The control box of an outdoor farm machine is an open tub of 1.9 mm aluminium sheet, 456 by 380 mm outside, and it needs a flat seat for its lid's gasket along the top of its walls. Measured from the box's centre, the gasket is a strip 20 mm wide with its outer edge at ±224 and ±186 mm, and six M4 blind rivet nuts with 6 mm bodies hold the lid at x = 0 and ±183, y = ±176. Electronic units that reach to ±195 by ±150 mm must still go straight down into the tub. Rain and dust must stay out. 150 a year.

A flat frame welded on top of the walls gives a seat without joints in its face, which four folded flanges would have at the corners. It is laser-cut from 5052 aluminium of the tub's own 1.9 mm, so the two weld well.

The outline follows the walls, 456 by 380 mm. The opening is 408 by 332 mm, which makes the frame 24 mm wide all round: the 20 mm gasket lies flush with the inner edge and keeps 4 mm away from the outer weld. The opening clears the units by 9 mm at the sides and 16 mm at front and back.

Six 6 mm holes take the rivet nuts in the middle of the gasket's width. Corners of 6 mm radius in the opening avoid a sharp notch.

The model, in CadQuery:

```python
"""Control rim."""

import cadquery as cq

THIN = 1.9
LID_NUT = (6, 14, 9, 2)
CONTROL_BOX = (456, 380, 90)
RIM = 24
GASKET_W = 20
SIDES = (1, -1)


def pad(w, h, r, depth):
    """A rectangle with corners of radius r."""
    return cq.Workplane("XY").rect(w, h).extrude(depth).edges("|Z").fillet(r)


def lid_screws(box):
    return [(k * (box[0] / 2 - 45), side * (box[1] / 2 - RIM + GASKET_W / 2)) for side in SIDES for k in (-1, 0, 1)]


def tub_rim(box):
    """The gasket's seat, welded on top of a tub's walls."""
    return (
        pad(*box[:2], 2, -THIN)
        .cut(pad(box[0] - 2 * RIM, box[1] - 2 * RIM, 6, -THIN))
        .cut(cq.Workplane("XY").pushPoints(lid_screws(box)).circle(LID_NUT[0] / 2).extrude(-THIN))
    )


result = tub_rim(CONTROL_BOX)
```
